Design the rear wall of a vacuum drying chamber. All places are from the chamber's axis, seen from the front, with x to the right and z up. The chamber's shell ends in a flat edge 2.66 mm thick, 300 x 275 mm inside, with inner corners of 25 mm. Two upright ribs, 4.76 mm thick, are joined to the outer face at x -52 and 52 over the full height. Three pipe stubs enter from behind, each with a 14 mm spigot and a 20 mm shoulder: at (-122, -74) for the pump, (-122, 114) for gauge and vent, and (0, 114) for a temperature probe. The atmosphere presses on the whole wall with 0.101 MPa, 300 x 275 x 0.101 = 8.3 kN; keep the stress under 105 MPa. It reaches 245 °C at its edge, where it joins the heated shell, meets water and alcohol vapour and is wiped with alcohol. 2,000 are needed a year.

The atmosphere pushes this wall into the chamber with 8.3 kN. I therefore lay it on the end of the shell, not inside it: the air then presses the joint together, and the welds mainly have to seal. Its outline follows the shell's outside, 305.3 x 280.3 mm with 27.7 mm corners.

The ribs divide it into strips, the widest 104 - 4.76 = 99 mm. At 2.66 mm thick, such a strip sees 0.101 x 99² / (2 x 2.66²) = 70 MPa. Sheet of 1.9 mm would see 137 MPa, over the limit. The material is 304 stainless, which bears heat, vapour and alcohol without a coating and welds to a tight seam. It is a flat laser-cut blank, passivated after welding. The three holes are 14.2 mm: the spigots slip in with 0.2 mm of play, and the shoulders stop them at the right depth.

The model, in CadQuery:

```python
"""Chamber back."""

import cadquery as cq

GA12 = 2.66
PLATE = 4.76
RIM = 6
SEAM = 1.5
PANEL_X = (RIM + SEAM, 138.5)
PANEL_MID = sum(PANEL_X) / 2
AXIS_Z = 235
ROOM_W, ROOM_H, ROOM_D, ROOM_R = 300, 275, 300, 25
WALL = GA12
GASKET_LIP = 2
MOUTH_Y = -GASKET_LIP - PLATE
ROOM_END = MOUTH_Y + ROOM_D
STUB_SPIGOT = 14
GAUGE_AT = (PANEL_MID, 349)
VALVE_AT = (83, 137)
PORT_Z = 24
PUMP_STUB = (-122, VALVE_AT[1] + PORT_Z - AXIS_Z)
GAS_STUB = (-122, GAUGE_AT[1] - AXIS_Z)
PROBE_STUB = (0, GAS_STUB[1])
STUBS = [PUMP_STUB, GAS_STUB, PROBE_STUB]

back = (
    cq.Workplane("XZ", origin=(0, ROOM_END, 0))
    .rect(ROOM_W + 2 * WALL, ROOM_H + 2 * WALL)
    .extrude(-WALL)
    .edges("|Y")
    .fillet(ROOM_R + WALL)
)
back = back.cut(
    cq.Workplane("XZ", origin=(0, ROOM_END, 0))
    .pushPoints(STUBS)
    .circle((STUB_SPIGOT + 0.2) / 2)
    .extrude(-WALL)
)

result = back
```
